A removable hopper on a drone is weighed by three load cells, and this piece sits on each cell's level button, 17 mm across, to guide the hopper home and carry it. The hopper has grooves with flanks 30° from upright and flat floors, 34.1 mm wide over the two side cells and 26.5 mm over the front one; beside each side cell its belly hangs down 17 mm from the button's axis. The same piece should suit all three places, hold the groove's floor 3 mm above the button and stay on when the hopper is lifted out. Each carries up to about 300 N in a climb, among dust and wash water, and 60,000 are needed a year.

Two groove widths and one part suggest a rectangle that is turned by 90° at the front cell. The base is 30 x 39 mm, and the sides taper at 30° like the grooves. At the top it measures about 23.5 x 32.5 mm. That leaves 0.8 mm each side in the wide groove and 1.5 mm in the narrow one. The hopper drops in easily and is still centred. With 15 mm from axis to edge, the shoe clears the belly by 2 mm.

I mould it in PA6-GF30. A round socket 3.5 mm deep presses over the button, to keep the shoe on when the hopper leaves. The bore alone can't be trusted to: it is 17.0 mm at its mouth and 16.93 mm at its roof, so it grips by 0.07 mm at most, and a moulding tolerance of 0.05 mm and about 0.05 mm of swelling in wash water use that up. So it has three crush ribs, 1 mm wide and 0.1 mm proud over its whole depth, which add 0.2 mm of grip. After both losses at least 0.1 mm is left. A 3 mm roof lies between button and hopper. The 300 N spreads over some 760 mm² of top, which is only 0.4 MPa on the hopper.

Hollows toward both ends keep most of the moulding to walls of 2 to 3 mm. Between the socket and each long edge a solid block 6.5 mm wide is left, which may sink a little at the flank, where the hopper doesn't rest. The lower rim is blunt, since the taper would otherwise end in a sharp edge.

The part in build123d (millimetres):

```python
"""Hopper shoe."""

from math import radians, tan
from build123d import *

SIDES = (1, -1)
DRAFT = 1.5
BUTTON_D = 17
SHOE = (31, 40)
SHOE_TOP = 3
SHOE_SKIRT = 3.5
SHOE_TAPER = 30
CRUSH_RIB = (1, 0.1)  # width, and height above the socket's wall


def slope(angle):
    return tan(radians(angle))


def turned(profile, place=Location()):
    """A solid of revolution about z through points (radius, z)."""
    return Solid.revolve(Face(Wire.make_polygon([(r, 0, z) for r, z in profile])), 360, Axis.Z).moved(place)


def peg(d, z0, z1, draft=0, place=Location()):
    """A round boss or core pin, d across at z0, that narrows toward z1."""
    return turned([(0, z0), (d / 2, z0), (d / 2 - abs(z1 - z0) * slope(draft), z1), (0, z1)], place)


def pad(width, depth, radius, z0, z1, draft=DRAFT, place=Location()):
    """A block with round corners, of that size at z0, that narrows toward z1."""
    with BuildPart() as block:
        with BuildSketch(Plane.XY.offset(z0)):
            RectangleRounded(width, depth, radius) if radius else Rectangle(width, depth)
        extrude(amount=z1 - z0, taper=draft)
    return block.part.solid().moved(place)


def cut(*tools):
    add(list(tools), mode=Mode.SUBTRACT)


def shoe_cores():
    return [peg(BUTTON_D, -SHOE_SKIRT, 0, 0.6), *[pad(24, 12, 4, -SHOE_SKIRT, 0, 25, Pos(0, s * 11)) - peg(BUTTON_D + 4, -SHOE_SKIRT, 0, -3) for s in SIDES]]


def crush_ribs():
    """They follow the socket's draft and grip the button."""
    width, proud = CRUSH_RIB
    return [pad(1, width, 0, -SHOE_SKIRT, 0, -0.6, Rot(0, 0, a) * Pos((BUTTON_D + 1) / 2 - proud, 0)) for a in (90, 210, 330)]


with BuildPart() as shoe:
    add(pad(*SHOE, 7, -SHOE_SKIRT, SHOE_TOP, SHOE_TAPER))
    add(pad(SHOE[0] - 1, SHOE[1] - 1, 6.5, -SHOE_SKIRT, SHOE_TOP), mode=Mode.INTERSECT)  # blunt rim
    cut(*shoe_cores())
    add(crush_ribs())

result = shoe.part
```
